Inside a robot's turret, under a sloping hood, ten lines must be unplugged by hand when the arm's harness is changed. One piece holds all ten connectors.

- Fixing: two level bosses with M5 threads. The first is the datum, and right is meant looking forward. The second lies 82 mm to the right and 12 mm further back, at the same height.
- Connectors: nine sockets with M16 threads and one air fitting with an M14 thread. The sockets are 19 mm across flats and 22 mm across corners. All are held by lock nuts from behind, and all face forward.
- The hood's ceiling is 108 mm above the datum and falls by 21 degrees toward the right.
- A hand pushes with up to 50 N on any plug.
- The place is dry and closed.
- 400 a year are needed.

Ten connectors fit best in staggered rows of three, four and three. With 24 mm along the rows and 21 mm between them, every neighbour is about 24 mm away, which leaves 2 mm between the sockets' corners. The openings are 0.4 mm over thread size.

The plate stands upright on two feet, both bent back on one line, so one press stroke makes them. They differ in length because one boss lies 12 mm further back. The plate's top is 76 mm above the bosses, and its right corner is cut off at a slant, since a square corner would touch the falling ceiling.

I use 3 mm 5052-H32 sheet, which takes the 3 mm inside radius. A 50 N push on the top row acts 63 mm above the middle of the feet's sheet. If one 14 mm foot took it all, the stress would be 50 × 63 / 21 = 150 MPa, under the sheet's yield of about 190. Laser cutting needs no tooling for the openings, and in a dry place the sheet stays bare.

The part in build123d (millimetres):

```python
"""Plug bracket. An upright plate whose two feet are bent back.

x points right, y down and z forward. The origin lies on the plate's back face: 38 to the right of the first boss, 43 above it and 24 in front of it.
"""

import math
from typing import NamedTuple
from build123d import *

CLEARANCE = {3: 3.4, 4: 4.5, 5: 5.5, 6: 6.6, 8: 9, 10: 11}
PANEL_T = 3
USER_THREAD = 16
AIR_THREAD = 14
BRACKET_HALF = 52
BRACKET_TOP = 33
BRACKET_DROP = 43
BRACKET_BEND = 3
BRACKET_K = 0.38
BRACKET_FEET, BRACKET_FOOT_WIDE = [(-38, 24), (44, 36)], 14  # across, and behind the plate
BRACKET_ROWS, BRACKET_MIDDLE, BRACKET_PITCH = [("J3 encoder", "user", "J4 encoder"), ("J5 power", "J3 power", "J4 power", "J6 power"), ("J5 encoder", "air", "J6 encoder")], -4, (24, 21)
WAYS = {"+x": (1, 0, 0), "-x": (-1, 0, 0), "+y": (0, 1, 0), "-y": (0, -1, 0), "+z": (0, 0, 1), "-z": (0, 0, -1)}


def facing(way, at=(0, 0, 0), frame=Plane.XY, turn=0):
    """The plane through a point of a frame that looks along one of the frame's axes."""
    own = Plane(origin=at, x_dir=(0, 1, 0) if way[1] == "x" else (1, 0, 0), z_dir=WAYS[way])
    return Plane(frame.location * own.location * Rot(0, 0, turn))


def tangents(knots, inset=0.0):
    """An outline runs anticlockwise round knots (x, y, r) like a belt; r < 0 is a hollow. For each knot: where it is met, its middle, where it is left."""
    knots = [(x, y, r - inset) for x, y, r in knots]
    outward = []
    for (x0, y0, r0), (x1, y1, r1) in zip(knots, knots[1:] + knots[:1]):
        outward.append(math.atan2(y1 - y0, x1 - x0) - math.acos((r0 - r1) / math.hypot(x1 - x0, y1 - y0)))
    arcs = []
    for k, (x, y, r) in enumerate(knots):
        start = outward[k - 1]
        sweep = (outward[k] - start) % math.tau - (math.tau if r < 0 else 0)
        arcs.append([(x + r * math.cos(start + sweep * part), y + r * math.sin(start + sweep * part)) for part in (0, 0.5, 1)])
    return arcs


def outline(knots, inset=0.0):
    if len(knots) == 1:
        x, y, r = knots[0]
        return Face(Wire.make_circle(r - inset, Plane(origin=(x, y, 0))))
    arcs = tangents(knots, inset)
    edges = [edge for arc, following in zip(arcs, arcs[1:] + arcs[:1]) for edge in (Edge.make_three_point_arc(*arc), Edge.make_line(arc[2], following[0]))]
    return Face(Wire(edges))


def rounded(points, radius):
    """The knots of an anticlockwise polygon whose corners have that radius, or their own as a third number."""
    knots = []
    for before, (x, y, *own), after in zip(points[-1:] + points[:-1], points, points[1:] + points[:1]):
        a, b = (Vector(x, y) - Vector(*before[:2])).normalized(), (Vector(*after[:2]) - Vector(x, y)).normalized()
        r, turn = own[0] if own else radius, a.cross(b).Z
        centre = Vector(x, y) + (b - a) * (r / abs(turn))
        knots.append((centre.X, centre.Y, math.copysign(r, turn)))
    return knots


def machine(features):
    """Cuts holes, seats and faces out of the part that is being built."""
    for feature in features:
        add(feature.solids(), mode=Mode.SUBTRACT)


class Blank(NamedTuple):
    """A flat piece: its outline, drawn in by inset, the openings that are cut with it, and the holes that are drilled or tapped afterwards."""
    knots: list
    thick: float
    windows: list
    tapped: tuple = ()
    inset: float = 0


def flat_piece(blank):
    with BuildPart() as piece:
        with BuildSketch():
            add(outline(blank.knots, blank.inset))
            add([outline(window) for window in blank.windows], mode=Mode.SUBTRACT)
        extrude(amount=blank.thick)
        machine(blank.tapped)
    return piece.part


BRACKET_SPOTS = {lead: (BRACKET_MIDDLE + (k - (len(row) - 1) / 2) * BRACKET_PITCH[0], (n - 1) * BRACKET_PITCH[1]) for n, row in enumerate(BRACKET_ROWS) for k, lead in enumerate(row)}
BRACKET_KNEE, BRACKET_ALLOWANCE = BRACKET_DROP - PANEL_T - BRACKET_BEND, math.pi / 2 * (BRACKET_BEND + BRACKET_K * PANEL_T)
BRACKET_HOLES = [(x, BRACKET_KNEE + BRACKET_ALLOWANCE + behind - BRACKET_BEND) for x, behind in BRACKET_FEET]  # in the flat
bracket_foot = lambda x, y: [(x + side * BRACKET_FOOT_WIDE / 2, end) for side, end in ((1, BRACKET_TOP), (1, y + 6), (-1, y + 6), (-1, BRACKET_TOP))]
BRACKET_KNOTS = rounded([(-BRACKET_HALF, -BRACKET_TOP), (30, -BRACKET_TOP), (BRACKET_FEET[1][0] + BRACKET_FOOT_WIDE / 2, -10), *bracket_foot(*BRACKET_HOLES[1])[1:], *bracket_foot(*BRACKET_HOLES[0]), (-BRACKET_HALF, BRACKET_TOP)], 3)
BRACKET_BLANK = Blank(BRACKET_KNOTS, PANEL_T, [*([(*at, CLEARANCE[5] / 2)] for at in BRACKET_HOLES), *([(*at, (AIR_THREAD if lead == "air" else USER_THREAD) / 2 + 0.2)] for lead, at in BRACKET_SPOTS.items())])

flat, knee = flat_piece(BRACKET_BLANK), Axis((0, BRACKET_KNEE, -BRACKET_BEND), (-1, 0, 0))
feet = split(flat, facing("+y", (0, BRACKET_KNEE + BRACKET_ALLOWANCE, 0))).translate((0, -BRACKET_ALLOWANCE, 0))
with BuildPart() as bracket:
    add(flat)
    split(bisect_by=facing("-y", (0, BRACKET_KNEE, 0)))
    revolve(bracket.faces().group_by(Axis.Y)[-1], knee, 90)
    add(feet.rotate(knee, 90))

result = bracket.part
```
